Seats a relay's lamp on its magnet and keeps the leads of its 24 V coil circuit off the iron; at switch-off they reach about 310 V. 2,000,000 a year.
- Datum: x = 0 case centre, y = 0 mid-plane, z = 0 pin tips.
- Yoke arm: 14 wide, top z = 34.1. A spring anchor 4 wide rises through it, x = 4.9 to 7.1.
- Bobbin: pegs 1.0 diameter at x = 10.15, y = ±7.7, top z = 36.0; flange top z = 31.5 behind x = 9.5.
- LED: 3 mm, underside z = 38.2; legs at (6.55, 7.9) and (8.5, 6.27).
- Resistor: 1.8 x 3.4 along y, centre (8.5, −3.7, 36.0).
- Long leads: 0.5 diameter, down at x = 6.55, y = ±8.4.
- The LED's short leg runs along x = 8.5 at z = 36.5 to y = 0.
- Room: cover at y = ±9.2 and x = 12.2; mains leads in front of x = 4.8.
- No load but the lamp; coil at 105 °C below.

The lamp parts drop in from above, so every seat and slot opens upwards or downwards and a plain two-part mould makes it. I use flame-retardant nylon, which has the give for a press fit on small pegs.

A deck lies on the yoke from z = 34.1 to 35.1, and cheeks reach down both sides with 0.05 mm of play. Each cheek has a slot 0.7 mm wide for a long lead, and 0.6 mm of plastic stays between that slot and the yoke, ample for the 310 V at switch-off. The cheeks go down to z = 31.2 in front and stop at 33.0 behind, above the bobbin's flange.

Two blocks on the deck hold sockets of 0.96 mm, which grip the 1.0 mm pegs. Both rise to z = 38.2, and the larger is the LED's seat, with a groove for its short leg. Two low ribs cradle the resistor. An opening 4.4 mm wide lets the spring's anchor through.

CAD program (CadQuery, mm):

```python
"""Lamp holder. Lies on the yoke, pressed on the bobbin's pegs. Its cheeks lie between the yoke and the lamp's leads."""

from math import cos, radians, sin
import cadquery as cq

PIN_T = 0.5
NC_X = -9.7
NO_X = NC_X + 4.1
COMMON_X = NO_X + 6.3
COIL_X = COMMON_X + 6.35
PLAY, CLOSE = 0.1, 0.05  # a side; the cheeks are close to the yoke, the ribs to the resistor, and the recesses to the pegs' outer sides
TIGHT = 0.04
YOKE_T, YOKE_R, YOKE_X, YOKE_TOP = 1.2, 1.0, 10.8, 34.1
ARM_W = 14.0
HOOK_X = 4.9
HOOK_W = 4.0
WINDING_X = (-2.4, 9.5)
HOLDER_X, HOLDER_W, HOLDER_Z = (5.0, 11.3), 17.7, (31.2, 33.0, 35.1, 38.2)  # cheek, its rear part, deck and top
CHEEK_X = 8.6
PEG, PEG_X, PEG_Y, PEG_TOP = 1.0, (WINDING_X[1] + YOKE_X) / 2, 7.7, 36.0
LEAD_D = 0.5
LEAD_X = COIL_X - (PIN_T + LEAD_D) / 2
LED_PITCH = 2.54
LED_Y = 7.9
LED_TURN = radians(40)
LED_LEGS = [(LEAD_X, LED_Y), (LEAD_X + LED_PITCH * cos(LED_TURN), LED_Y - LED_PITCH * sin(LED_TURN))]
RESISTOR_D = 1.8
RESISTOR_AT = (LED_LEGS[1][0], -3.7, HOLDER_Z[2] + RESISTOR_D / 2)
SIDES = (-1, 1)


def span(x, y, z):
    """A block between pairs of limits."""
    size = [abs(b - a) for a, b in (x, y, z)]
    return cq.Workplane("XY", origin=(min(x), min(y), min(z))).box(*size, centered=False)


HOOK_BEND = (HOOK_X + YOKE_T + YOKE_R, YOKE_TOP + YOKE_R)

low, step, deck, top = HOLDER_Z
side, slot, (x, y, z) = HOLDER_W / 2, LEAD_D / 2 + PLAY, RESISTOR_AT
holder = span(HOLDER_X, (-side, side), (YOKE_TOP, deck))
for s, front, inside in zip(SIDES, (8.1, 6.2), (6.5, 5.2)):  # cheeks astride the yoke; the larger block carries the LED
    holder = (
        holder
        .union(span(HOLDER_X, (s * (ARM_W / 2 + CLOSE), s * side), (step, YOKE_TOP)))
        .union(span((HOLDER_X[0], CHEEK_X), (s * (ARM_W / 2 + CLOSE), s * side), (low, step)))
        .union(span((front, HOLDER_X[1]), (s * inside, s * side), (deck, top)))
        .cut(span((PEG_X - PEG / 2 - PLAY, PEG_X + PEG / 2 + PLAY), (0, s * (PEG_Y + PEG / 2 + CLOSE)), (low, YOKE_TOP)))
        .cut(span((LEAD_X - slot, LEAD_X + slot), (s * (LED_Y - LEAD_D / 2), s * side), (low, top)))
        .union(span((x + s * (RESISTOR_D / 2 + CLOSE), x + s * (RESISTOR_D / 2 + 0.7)), (y - 1.2, y + 1), (deck, z + 0.2)))  # cradle for the resistor
    )
holder = holder.cut(span((x - slot, x + slot), (0, LED_LEGS[1][1] + slot), (z + LEAD_D - slot, top)))  # slot for the LED's short lead
holder = holder.cut(span((HOLDER_X[0], HOOK_BEND[0] + 0.2), (-HOOK_W / 2 - 0.2, HOOK_W / 2 + 0.2), (low, top)))
sockets = (  # sockets for the bobbin's pegs
    cq.Workplane("XY", origin=(0, 0, low))
    .pushPoints([(PEG_X, s * PEG_Y) for s in SIDES])
    .circle((PEG - TIGHT) / 2)
    .extrude(PEG_TOP + 0.4 - low)
)

result = holder.cut(sockets)
```
